This body joins the high and low sides of a pressure regulator for pure nitrogen: 207 bar in (proof 310), up to 7 bar out, 1,000 a year. Heights are from its mounting face, held by two M5 screws 19 mm apart; at 20 mm it needs four 1/4 NPT female ports, for an inlet below, an outlet above, and one gauge for each pressure on the right, 53 mm across and 63 mm from the axis. From the front it takes an M18 × 1 cartridge tightened to 25 N·m on a floor at 31 mm, with a 14.7 mm flat seal squeezed to 0.8 mm beneath, a 12 mm tail down to 22 mm and a 22 mm head from 41.5 mm; then, at 46 mm, a 40.8 mm diaphragm, free over 38 mm, and its ring, under a cover screwed on by M44 × 1 whose rim comes to 36.6 mm.

Everything loads from the front, so the body is a turned 316L bar, 50 mm in diameter, with bores that step down from diaphragm to inlet. 316L suits the pure gas and can be electropolished.

The inlet and its gauge open through 3.5 mm drillings into a 12.2 mm pit, whose floor at 18 mm leaves room under the cartridge's tail. The outlet and its gauge connect upward through 4 mm drillings to the 38 mm chamber. All are straight and start from open faces.

The gauge ports stand 33 degrees either side of horizontal. That puts 66 degrees, and about 3 mm of steel, between the high and low ports; ports at the same pressure are 57 degrees apart and can have a thinner wall.

A 41 mm recess centres the diaphragm and ring. The seal's room is 15 mm wide and 0.8 mm deep, so the cartridge lands on metal. Two flats 38 mm apart at the foot hold the body against the tightening torque.

The part in build123d (millimetres):

```python
"""Regulator body."""

from build123d import *

PORT_Z = 20
FOOT_PITCH = 19
FOOT_D = 5
FOOT_CORE = 4.2
FOOT_TAPPED = 8.5
FOOT_DRILLED = 10.5
NPT_D = 13.72
NPT_CORE = 11.1
NPT_MOUTH = 14.6
NPT_DEPTH, NPT_RELIEF_D, NPT_RELIEF_W, NPT_DRILLED = 10.7, 13, 1.6, 12.7  # a port's full thread (10 in the standard) runs out into a groove, which a pipe may enter
INLET_WAY = 4
CROSS_WAY = 3.5
LOW_WAY = 4
DRILL_POINT = 0.18
FINE, RELIEF_W, RELIEF_CUT = 1, 2, 1.4  # pitch and relief of the fine threads
EDGE, LEAD = 0.3, 0.7  # a broken edge; the lead of a thread
REG_D, REG_SEAM, GAUGE_ANGLE, REG_AF, REG_FLATS_H = 50, 36, 33, 38, 4.5
HIGH_PORTS, LOW_PORTS = (-90, -GAUGE_ANGLE), (GAUGE_ANGLE, 90)  # inlet and its gauge; outlet gauge and the outlet
REG_H, CAP_THREAD, CHAMBER_D, CHAMBER_Z, REG_WAY_R = 47.5, 44, 38, 41, 12  # M44 x 1
RECESS_D, MEMBRANE_Z = 41, 46  # centres diaphragm and slip ring on the land
RETAINER_D, RETAINER_TAPPED_Z, RETAINER_Z = 18, 33, 31  # M18 x 1, and the floor on which the cartridge is tightened
SEAL_ROOM, SEAL_GAP, PIT_D, PIT_Z = 15, 0.8, 12.2, 18  # the seal's room, and the inlet pit round the cartridge's tail
UP = (Align.CENTER, Align.CENTER, Align.MIN)
CUT = Mode.SUBTRACT


def rod(d, z0, z1, mode=Mode.ADD, top=None):
    """A round feature on the axis; with top it tapers to that diameter."""
    with Locations((0, 0, z0)):
        if top is None:
            Cylinder(d / 2, z1 - z0, align=UP, mode=mode)
        else:
            Cone(d / 2, top / 2, z1 - z0, align=UP, mode=mode)


def rims(piece, *places):
    """The round edges about the axis at these (diameter, height)."""
    return [e for e in piece.edges().filter_by(GeomType.CIRCLE) if any(abs(2 * e.radius - d) + (e.arc_center - Vector(0, 0, z)).length < 0.01 for d, z in places)]


def drilled(d, depth):
    """A blind hole down from the current places, with the drill's point."""
    rod(d, -depth, 0, CUT)
    rod(0, -depth - DRILL_POINT * d, -depth, CUT, top=d)


def facing(angle, r, z):
    """The mouth of a radial hole."""
    return Rot(Z=angle) * Pos(r, 0, z) * Rot(Y=90)


def npt_ports(*mouths):
    with Locations(*mouths):
        drilled(NPT_CORE, NPT_DRILLED)
        rod(NPT_D, -NPT_DEPTH, 0, CUT)
        rod(NPT_RELIEF_D, -NPT_DEPTH - NPT_RELIEF_W, -NPT_DEPTH, CUT)
        rod(NPT_D, (NPT_D - NPT_MOUTH) / 2, 0, CUT, top=NPT_MOUTH)


def foot_holes():
    with Locations(*[Location((side * FOOT_PITCH / 2, 0, 0), (180, 0, 0)) for side in (-1, 1)]):
        drilled(FOOT_CORE, FOOT_DRILLED)
        rod(FOOT_D, -FOOT_TAPPED, 0, CUT)


def flats(af, z0, z1, size=60):
    """Two spanner flats that face along x."""
    with Locations(*[(side * (af + size) / 2, 0, z0) for side in (-1, 1)]):
        Box(size, size, z1 - z0, align=UP, mode=CUT)


with BuildPart() as body:
    rod(REG_D, 0, REG_SEAM)
    rod(CAP_THREAD - RELIEF_CUT, REG_SEAM, REG_SEAM + RELIEF_W)
    rod(CAP_THREAD, REG_SEAM + RELIEF_W, REG_H)
    chamfer(rims(body, (REG_D, 0), (REG_D, REG_SEAM)), EDGE)
    chamfer(rims(body, (CAP_THREAD, REG_H)), LEAD)
    flats(REG_AF, 0, REG_FLATS_H)
    for d, z in ((RECESS_D, MEMBRANE_Z), (CHAMBER_D, CHAMBER_Z), (RETAINER_D, RETAINER_TAPPED_Z), (RETAINER_D - FINE, RETAINER_Z), (SEAL_ROOM, RETAINER_Z - SEAL_GAP), (PIT_D, PIT_Z)):
        rod(d, z, REG_H, CUT)
    npt_ports(*[facing(a, REG_D / 2, PORT_Z) for a in HIGH_PORTS + LOW_PORTS])
    with Locations(*[facing(a, REG_D / 2, PORT_Z) for a in HIGH_PORTS]):
        drilled(CROSS_WAY, REG_D / 2 - INLET_WAY)
    with Locations(*[Rot(Z=a) * Pos(REG_WAY_R, 0, REG_H) for a in LOW_PORTS]):
        drilled(LOW_WAY, REG_H - PORT_Z - 1)
    foot_holes()

result = body.part
```
